This part closes the electronics bay of a small racing quadcopter and is the deck for its battery. Datum: its underside at the rotor centre; x forward, y left, z up.

Below it, boards fill x −77 to 63.5, y ±25.5. Screw ends with nuts at (±15.25, ±15.25) reach z 6.5, and so do a camera bracket 30 wide and its lead, from x 60 forwards. The camera in it tilts in front of the cover, and between z 7 and 10 its back comes to x 79.2. The other electronics stay within z 4.5. M3 fixings: (45, ±32), (−43, ±30), (−83.5, ±9).

A power socket, 15.5 x 8, comes up to z 10 at (−29.5, −20.2). An antenna socket, 1/4-36 thread with an 8 mm hexagonal flange, goes at (−25, 33). A USB plug enters from the left at x 5.5. The battery's balance plug, 12.3 x 5.7 at its flange, is parked just below the cover at (2.8, −26.8), and is pulled out upwards past the right edge.

On top sit a battery 30 mm wide, from x −89.5 to −13.5, under a 20 mm strap, and a camera mount with M2 screws at (3.7, 0 and ±14.8) and an M3 from below at (29, 0), pulling up to 88 N. Crashes are routine. 400 a year.

A deck that gets crashed on should flex, and 400 a year doesn't pay for a mould, so I rout it from 10 mm HDPE: pockets from below, then turned over for slots, holes and outline.

The general pocket is 5 mm deep, which leaves a 5 mm roof where the camera mount pulls and around the antenna socket. The screw ends need more than that, so hollows between these places go to 7 mm, under a 3 mm roof. The six M3 points stay full thickness and are countersunk. The two under the battery are sunk 1.5 mm deeper, so that no head touches the pack.

Two slots of 33 x 2 mm beside the battery pass the strap. The power socket's opening is 0.6 mm larger all round. A hexagonal recess, 8.15 mm across flats, stops the antenna socket turning while its nut is tightened. The left wall has a 14 mm window for the USB plug, with the outline notched there for fingers.

The part in CadQuery (millimetres):

```python
"""Cover."""

import math

import cadquery as cq

SHEET = 10
EDGE_R = 1
ROOF = 3
M3_CLEAR = 3.4
M2_INSERT = 3
TAIL_POCKET = [(-107, -14, 4), (-89, -17, 4)]
WAIST_SCREWS = [(x, s * y) for x, y in ((45, 32), (-43, 30)) for s in (-1, 1)]
TAIL_SCREWS, TAIL_SINK = [(-83.5, -9), (-83.5, 9)], 1.5  # sunk clear of the battery
COVER_TAIL = [(-111, -20.5, 6), (-78, -26.7, 30), (-51, -26.7, 8)]
COVER_WAIST = [(-42.5, -39, 5), (-36.5, -29.7, 3), (-14, -29.7, 6), (-5, -23.5, 6), (12.5, -23.5, 8), (24, -31.2, 8)]
COVER_LOBE = [(-46, -36, 6), (-33, -42, 10), (-3.5, -42, 3)]  # left side, mirrored; carries the antenna
COVER_NOTCH = [(-3.5, -25, 3), (15, -25, 6), (24, -31.2, 8)]  # finger room round a USB plug
COVER_NOSE = [(39, -31.2, 3), (42, -38, 4), (53, -38, 8), (66, -31, 20), (78.5, -27.5, 5)]
POCKET_TAIL = [(-78, -22.5, 4), (-43, -22.5, 3)]
POCKET_WAIST = [(-38, -26, 3), (-15, -26, 3), (-7, -20, 3), (27, -20, 3)]
USB_X, USB_WINDOW = 5.5, 14  # lets a micro USB plug through the left wall to the flight controller
USB_BACK, USB_FRONT = USB_X - USB_WINDOW / 2, USB_X + USB_WINDOW / 2
POCKET_LEFT = [(-39.5, -26, 3), (-33, -26, 2), (-33, -39.5, 3), (-14, -39.5, 3), (-14, -27, 3), (-8, -21, 3),
               (USB_BACK, -21, 2), (USB_BACK, -31, 3), (USB_FRONT, -31, 3), (USB_FRONT, -21, 2), (27, -21, 3)]  # mirrored
POCKET_NOSE = [(33, -26, 3), (66, -26, 3), (75, -24.5, 3), (75, -15.5, 1), (84, -15.5, 0)]
RIB_H, FOOT_RIB_FRONT, TOE_RIB_BACK, TOE_RIB_FRONT = 2, 9, 22, 40
REAR_HOLLOW = [*POCKET_TAIL, *POCKET_WAIST[:2], (-8, -20.75, 2.5), (-4.5, 17.5, 2.5), (-13, 26, 3), (-39.5, 26, 3)]
MIDDLE_HOLLOW = [(FOOT_RIB_FRONT, -20, 2.5), (TOE_RIB_BACK, -20, 2.5), (TOE_RIB_BACK, 21, 2.5), (USB_FRONT, 21, 2), (USB_FRONT, 31, 3),
                 (USB_BACK, 31, 3), (USB_BACK, 18.5, 2.5), (FOOT_RIB_FRONT, 18.5, 2)]
NOSE_HOLLOW = [(TOE_RIB_FRONT, -26, 2.5), *POCKET_NOSE[1:]]
VENT_W = 2
COVER_SLOTS = [*[((-75, s * 18.2), (-44, s * 18.2)) for s in (-1, 1)],
               *[((61.5, s * y), (71, s * y)) for s in (-1, 1) for y in (17.5, 22.4)],
               ((-23, -1), (-13, -8.5)), ((-19, -11.5), (-12, -11.5)), ((-24, 17.5), (-11, 22)), ((-12, 16.5), (-7, 16.5))]
TIE_HOLE = (-5, -17.5)  # spare
CSK_D = 6.7  # ISO 10642 M3
XT60_AT = (-29.5, -20.2)
XT60_L = 15.5
XT60_W = 8
XT60_ROOM = 0.6
ANTENNA_AT = (-25, 33)
SMA_HOLE = 6.5
SMA_FLATS = 8
SMA_ROOM = 0.15
SMA_CORNER = 0.55
FOOT_X = 3.7
CRADLE_SCREWS = [(FOOT_X, y) for y in (-14.8, 0, 14.8)]
TOE_AT = (29, 0)


def outline(corners):
    """A face from corners (x, y, radius)."""
    points = [c[:2] for c in corners]
    shape = cq.Sketch().polygon(points + points[:1])
    for x, y, radius in corners:
        if radius:
            shape = shape.reset().vertices(cq.selectors.NearestToPointSelector((x, y, 0))).fillet(radius)
    return shape.reset()


def left(corners):
    return [(x, -y, r) for x, y, r in reversed(corners)]


def symmetric(corners):
    return outline(corners + left(corners))


def slot(start, end, width):
    dx, dy = end[0] - start[0], end[1] - start[1]
    return (
        cq.Workplane("XY")
        .pushPoints([((start[0] + end[0]) / 2, (start[1] + end[1]) / 2)])
        .slot2D(math.hypot(dx, dy) + width, width, math.degrees(math.atan2(dy, dx)))
        .extrude(SHEET)
    )


def cover_outline():
    return outline(COVER_TAIL + COVER_WAIST + COVER_NOSE + left(COVER_TAIL + COVER_LOBE + COVER_NOTCH + COVER_NOSE))


def cover_pockets():
    return (
        cq.Workplane("XY")
        .placeSketch(
            outline(POCKET_TAIL + POCKET_WAIST + POCKET_NOSE + left(POCKET_TAIL + POCKET_LEFT + POCKET_NOSE)),
            symmetric(TAIL_POCKET),
        )
        .extrude(SHEET - ROOF - RIB_H)
    )


def cover_hollows():
    """What is cut on from the ribs to the roof."""
    return (
        cq.Workplane("XY", origin=(0, 0, SHEET - ROOF - RIB_H))
        .placeSketch(
            outline(REAR_HOLLOW + left(POCKET_TAIL)),
            outline(MIDDLE_HOLLOW),
            symmetric(NOSE_HOLLOW),
            symmetric(TAIL_POCKET),
        )
        .extrude(RIB_H)
    )


def socket_recess():
    return (
        cq.Workplane("XY", origin=(*ANTENNA_AT, SHEET - ROOF - RIB_H))
        .polygon(6, (SMA_FLATS + SMA_ROOM) / math.cos(math.pi / 6))
        .extrude(RIB_H)
        .edges("|Z")
        .fillet(SMA_CORNER)
    )


def xt60_outline(grow=0):
    """The plug's section, with its two bevelled corners to the rear."""
    x, y, bevel = XT60_L / 2 + grow, XT60_W / 2 + grow, 2.5
    return symmetric([(-x, bevel - y, 1.1), (bevel - x, -y, 1.1), (x, -y, 1.1)])


cover = (
    cq.Workplane("XY")
    .placeSketch(cover_outline())
    .extrude(SHEET)
    .faces(">Z")
    .edges()
    .fillet(EDGE_R)
    .cut(cover_pockets())
    .cut(cover_hollows())
    .cut(socket_recess())
)

for start, end in COVER_SLOTS:
    cover = cover.cut(slot(start, end, VENT_W))
cover = cover.cut(cq.Workplane("XY", origin=(*XT60_AT, 0)).placeSketch(xt60_outline(XT60_ROOM)).extrude(SHEET))

cover = (
    cover.copyWorkplane(cq.Workplane("XY", origin=(0, 0, SHEET)))
    .pushPoints(WAIST_SCREWS)
    .cskHole(M3_CLEAR, CSK_D, 90)
    .pushPoints(TAIL_SCREWS)
    .cskHole(M3_CLEAR, CSK_D + 2 * TAIL_SINK, 90)
    .pushPoints(CRADLE_SCREWS)
    .hole(M2_INSERT)
    .pushPoints([TIE_HOLE, TOE_AT])
    .hole(M3_CLEAR)
    .pushPoints([ANTENNA_AT])
    .hole(SMA_HOLE)
)

result = cover
```
